Please design the arm that carries the right front motor of a quadcopter. Coordinates: x right from the centre line, y aft from frame zero, z up; right is as seen by someone who faces the nose.

The motor axis is at (77.5, 2.8). The motor is 19.9 mm across, with M2 holes on a 9 or 12 mm circle and a shaft clip that needs a centre hole. One motor screw, on the inboard front side, also holds a thin brace under the arm; the brace mustn't slide. A printed foot slides over the two outboard corners of the motor pad, and its pocket ends 11.45 mm from the motor axis.

The root lies in a 3 mm gap between two plates that end at x = 14. M2 screws cross the gap at (10, -1) and (10, -15). The opposite arm begins at the centre line. Keep behind y = -18.5, and ahead of a screw head whose edge is at y = 7.5.

Thrust is 5.6 N upwards. The motor may rise 1.5 mm, with some of that left for the plates. Mass matters most after stiffness. Outdoor use; 300 a year from stocked sheet, which includes no carbon fibre.

Stiffness over a 62 mm bar decides this arm. I use 7075-T6 sheet, 3 mm thick to fill the gap, routed and anodised for outdoor use.

The bar is 7 mm wide at the motor and nearly 8 mm at the root. A flute 4 mm wide and 2.2 mm deep under it removes 1.3 g, yet leaves I at about 11 mm⁴. Full thrust then lifts the motor about 0.6 mm, and stress at the flute's inner end is 5.6 x 60 / 6.6 = 51 MPa.

The pad has three horns, one per motor screw. The two outer screws get radial slots that cover both circles. The inner one gets two round holes that run into each other with a waist narrower than the screw, so the brace stays put.

At the root an ear reaches forward to the second screw, 14 mm from the first, which stops the arm turning in plan. One window lightens the root between the screws, and another lies inboard of them.

CAD program (CadQuery, mm):

```python
"""Right front arm. The origin is the motor axis at the arm's underside; x runs outward along the arm, 3.2 degrees aft of the frame's x, and z is up."""

import math
import cadquery as cq

ARM_T = 3
M2_CLEAR = 2.2
CORNER = 1                          # inside corners of routed plates
FRONT_POST = (10, -1)
FRONT_BOLT = (10, -15)              # second screw of a front arm
FRONT_MOTOR = (77.5, 2.8, 3.2)
FRONT_OFFSET = -1
NECK_W, ROOT_W = 7, 7.8
FRONT_BAR = 62
MOTOR_R = (4.5, 6)                  # M2 motor patterns: 9 mm circle, 12 mm circle
SLOT_END = 6.4                      # outer centre of a pad's slots
SLOT_ANGLES, BRACE_ANGLE = (45, -45), -135      # the two outer motor screws, and the inner one, which takes the brace
CUSP_R = 0.2                        # between the inner screw's two holes
SHAFT_HOLE = 4.8
HORN = 9.5                          # corners of the pad's star
WAIST = 6.3                         # valleys of the star
HORN_R = 0.6
HORN_END = 11.2                     # the outer horns are cut square inside the foot
BACK_NECK, FRONT_NECK = -7, -8.6    # where the pad's two edges meet the bar
FLUTE_W, FLUTE_SKIN = 4, 0.8
FLUTE_START = 7.5                   # from the motor axis; it ends where the bar meets the root
BUTT = 0.1                          # from a root's end to the centre line
ROOT_FRONT = -6.5
EAR_R = 3.2
FRONT_EAR = [(FRONT_BOLT[0] - EAR_R, ROOT_FRONT, 2), *[(FRONT_BOLT[0] + way * EAR_R, FRONT_BOLT[1] - EAR_R, EAR_R - 0.1) for way in (-1, 1)]]
FRONT_ROOT = [(BUTT, 2.5, 0.5), (BUTT, ROOT_FRONT, 0.5), *FRONT_EAR, (13.5, -5.6, 3)]
FRONT_ROOT_WINDOWS = [[(8.5, -12.4, 1.2), (11.5, -12.4, 1.2), (11.5, -5.4, 1.2), (8.5, -5.4, 1.2)],
                      [(1.9, -4.7, CORNER), (6.4, -4.7, CORNER), (5.4, 0, CORNER), (1.9, 0, CORNER)]]


def rounded(corners):
    """A sketch of straight sides with a radius at each corner (x, y, radius)."""
    points = [corner[:2] for corner in corners]
    shape = cq.Sketch().polygon(points + points[:1])
    for x, y, radius in corners:
        shape = shape.reset().vertices(cq.selectors.NearestToPointSelector((x, y, 0))).fillet(radius)
    return shape.reset()


def polar(radius, angle):
    return radius * math.cos(math.radians(angle)), radius * math.sin(math.radians(angle))


def on_arm(motor, x, y):
    """The arm's (u, v) of a point of the frame."""
    c, s = polar(1, motor[2])
    return (x - motor[0]) * c + (y - motor[1]) * s, (y - motor[1]) * c - (x - motor[0]) * s


def radial_slots(width):
    """Slots for a pad's two outer screws, which span the motor patterns."""
    slots = cq.Workplane("XY")
    for angle in SLOT_ANGLES:
        slots = slots.union(
            cq.Workplane("XY")
            .pushPoints([polar((MOTOR_R[0] + SLOT_END) / 2, angle)])
            .slot2D(SLOT_END - MOTOR_R[0] + width, width, angle)
            .extrude(ARM_T)
        )
    return slots


def brace_holes():
    """A round hole on each motor pattern. They run into each other, but the screw doesn't pass the waist, so the brace can't slide"""
    half = (MOTOR_R[1] - MOTOR_R[0]) / 2
    hole_r = M2_CLEAR / 2
    beside = math.sqrt((hole_r + CUSP_R) ** 2 - half ** 2)
    # where a hole runs into a cusp
    x = half * CUSP_R / (hole_r + CUSP_R)
    y = beside * hole_r / (hole_r + CUSP_R)
    plane = cq.Plane(origin=(*polar(MOTOR_R[0] + half, BRACE_ANGLE), 0), xDir=(*polar(1, BRACE_ANGLE), 0), normal=(0, 0, 1))
    return (
        cq.Workplane(plane)
        .moveTo(x, -y)
        .threePointArc((half + hole_r, 0), (x, y))
        .threePointArc((0, beside - CUSP_R), (-x, y))
        .threePointArc((-half - hole_r, 0), (-x, -y))
        .threePointArc((0, CUSP_R - beside), (x, -y))
        .close()
        .extrude(ARM_T)
    )


def outer_horns(beside):
    """Corners of a pad from its front valley round both outer horns to the back of its neck."""
    def cut(start, way):
        share = (HORN_END * math.sqrt(2) - start[0] - way * start[1]) / (2 * HORN - start[0] - way * start[1])
        return start[0] + share * (HORN - start[0]), start[1] + share * (way * HORN - start[1])

    front, valley, back = (0, -WAIST), (WAIST, 0), (BACK_NECK, beside + NECK_W / 2)
    return [(*front, 1.5), (*cut(front, -1), HORN_R), (*cut(valley, -1), HORN_R), (*valley, 1.5),
            (*cut(valley, 1), HORN_R), (*cut(back, 1), HORN_R), (*back, 4)]


motor = FRONT_MOTOR
beside = FRONT_OFFSET
bar = FRONT_BAR
root = FRONT_ROOT
bolts = [FRONT_POST, FRONT_BOLT]
windows = FRONT_ROOT_WINDOWS

outline = [(FRONT_NECK, beside - NECK_W / 2, CORNER), (-HORN, -HORN, HORN_R), *outer_horns(beside),
           (-bar, beside + ROOT_W / 2, 2), *[(*on_arm(motor, x, y), r) for x, y, r in root]]
piece = (
    cq.Workplane("XY")
    .placeSketch(rounded(outline))
    .extrude(ARM_T)
    .cut(radial_slots(M2_CLEAR))
    .cut(brace_holes())
    .cut(cq.Workplane("XY").circle(SHAFT_HOLE / 2).extrude(ARM_T))
    .cut(cq.Workplane("XY").pushPoints([on_arm(motor, *bolt) for bolt in bolts]).circle(M2_CLEAR / 2).extrude(ARM_T))
)
for window in windows:
    corners = [(*on_arm(motor, x, y), r) for x, y, r in window]
    piece = piece.cut(cq.Workplane("XY").placeSketch(rounded(corners)).extrude(ARM_T))

flute = (
    cq.Workplane("XY")
    .center(-(FLUTE_START + bar) / 2, beside)
    .slot2D(bar - FLUTE_START, FLUTE_W)
    .extrude(ARM_T - FLUTE_SKIN)
)

result = piece.cut(flute)
```
